Design the right-hand landing skid of a spraying drone that weighs 43 kg at take-off. 1,000 a year.

Positions are in mm from the craft's middle and the ground: out to the right, forward, up. Two sockets on the frame take round legs of 22 mm, 42 mm deep, each with an M5 cross bolt 24 mm below the leg's top. Four M5 screws from inside the frame hold each socket to its side, so a socket can go on its leg first. The rear leg's top is at (124, -299, 376); its socket points down, splayed 10 degrees outward and raked 15 degrees backward. The front one is at (124, 224, 240), splayed 10 degrees and raked 20 degrees forward.

So that the craft stands on a slope while half unfolded, the skid must touch the ground from at least 245 behind the middle to 235 ahead, at least 150 out. In a bad landing one foot takes the whole 424 N. It stands in wet crops and is rinsed daily, and the sockets leave the legs open at the top.

One tube makes both legs and the runner, so there are no joints to crack. Its legs point 34 degrees apart and can't enter two fixed sockets, so the sockets are slid on and bolted first, then screwed to the frame with the skid. It is 22 x 1.5 mm 6061, bent in the T4 temper over a mandrel, then aged to T6 and anodised. All bends have a 44 mm radius, twice the diameter.

The front leg runs straight from its socket to the toe. With 424 N at the foot and at most 94 mm of sideways lever, the leg sees 40 N m; over 464 mm³ that is 86 MPa, well below yield.

A straight rear leg would meet the ground 397 mm behind the middle, far beyond what the slope asks. A knee 230 mm up turns it back to a heel at 290. After the bends, the runner touches from 254 behind to 246 ahead, 169 to 183 mm out.

Water can run in at the open tops, so a 4 mm hole under the middle of the runner drains it. The bolt holes lie inside the sockets, away from the highest bending.

CAD program (CadQuery, mm):

```python
"""Right skid."""

import math
import cadquery as cq

SIDE_X, SIDE_T = 101, 10  # inner face and thickness of the side beams
FRAME_X = SIDE_X + SIDE_T
SKID_D = 22
SKID_WALL = 1.5
SKID_BEND = 44
LEG_SPLAY = 10
LEG_FOOT = 13.5
FRONT_RAKE = 20  # so far forward that the craft stands on a slope of 10 degrees with only its front arms spread
REAR_LEG, FRONT_LEG = (-300, 374, -15), (225, 238, FRONT_RAKE)  # y and z of the top, and the rake
SKID_DRAIN = 4  # under each runner, as the legs are open at the top
KNEE_Z, LEG_BOLT = 230, 24
SKID_REAR = (184, -290)  # so far back that the craft stands on a slope of 10 degrees with only its rear arms spread
CLEAR = {3: 3.4, 4: 4.5, 5: 5.5, 6: 6.6}


def spot(place, *point):
    return cq.Vector(*(place * cq.Location(point)).toTuple()[0])


def way(place, *direction):
    return spot(place, *direction) - spot(place, 0, 0, 0)


def leg_pad(leg):
    """On the side beam's outer face, level with the leg's top: x outward, z up the leg."""
    y, z, rake = leg
    return cq.Location((FRAME_X, y, z), (1, 0, 0), rake)


LEG_LEAN = cq.Location((0, 0, 0), (0, 1, 0), -LEG_SPLAY) * cq.Location((LEG_FOOT, 0, 0))  # from a pad to its socket


def skid_corners():
    """From the top of the rear leg over its knee and the two feet to the top of the front leg."""
    rear, front = (leg_pad(leg) * LEG_LEAN for leg in (REAR_LEG, FRONT_LEG))

    def down(top, z):
        start, up = spot(top, 0, 0, 0), way(top, 0, 0, 1)
        return start + up * ((z - start.z) / up.z)

    return [
        spot(rear, 0, 0, 0),
        down(rear, KNEE_Z),
        cq.Vector(*SKID_REAR, SKID_D / 2),
        down(front, SKID_D / 2),
        spot(front, 0, 0, 0),
    ]


def bent_path(corners, radius):
    """A wire along the corners, with an arc at each bend."""
    edges = []
    start = corners[0]
    for before, corner, after in zip(corners, corners[1:], corners[2:]):
        u, v = (before - corner).normalized(), (after - corner).normalized()
        half = u.getAngle(v) / 2
        setback = radius / math.tan(half)
        middle = corner + (u + v).normalized() * (radius / math.sin(half) - radius)
        bend_start, bend_end = corner + u * setback, corner + v * setback
        edges.append(cq.Edge.makeLine(start, bend_start))
        edges.append(cq.Edge.makeThreePointArc(bend_start, middle, bend_end))
        start = bend_end
    edges.append(cq.Edge.makeLine(start, corners[-1]))
    return cq.Wire.assembleEdges(edges)


corners = skid_corners()

loop = (
    cq.Workplane(cq.Plane(origin=corners[0], normal=way(leg_pad(REAR_LEG) * LEG_LEAN, 0, 0, 1)))
    .circle(SKID_D / 2)
    .circle(SKID_D / 2 - SKID_WALL)
    .sweep(bent_path(corners, SKID_BEND))
)

# bolt holes across the legs
for leg in (REAR_LEG, FRONT_LEG):
    top = leg_pad(leg) * LEG_LEAN
    across = cq.Plane(origin=spot(top, SKID_D / 2 + 1, 0, -LEG_BOLT), normal=way(top, -1, 0, 0))
    loop = loop.cut(cq.Workplane(across).circle(CLEAR[5] / 2).extrude(SKID_D + 2))

# drain through the runner's lower wall
heel, toe = corners[2:4]
middle = (heel + toe) * 0.5
drain = (
    cq.Workplane("XY", origin=(middle.x, middle.y, 0))
    .circle(SKID_DRAIN / 2)
    .extrude(SKID_D / 2, both=True)
)

result = loop.cut(drain)
```
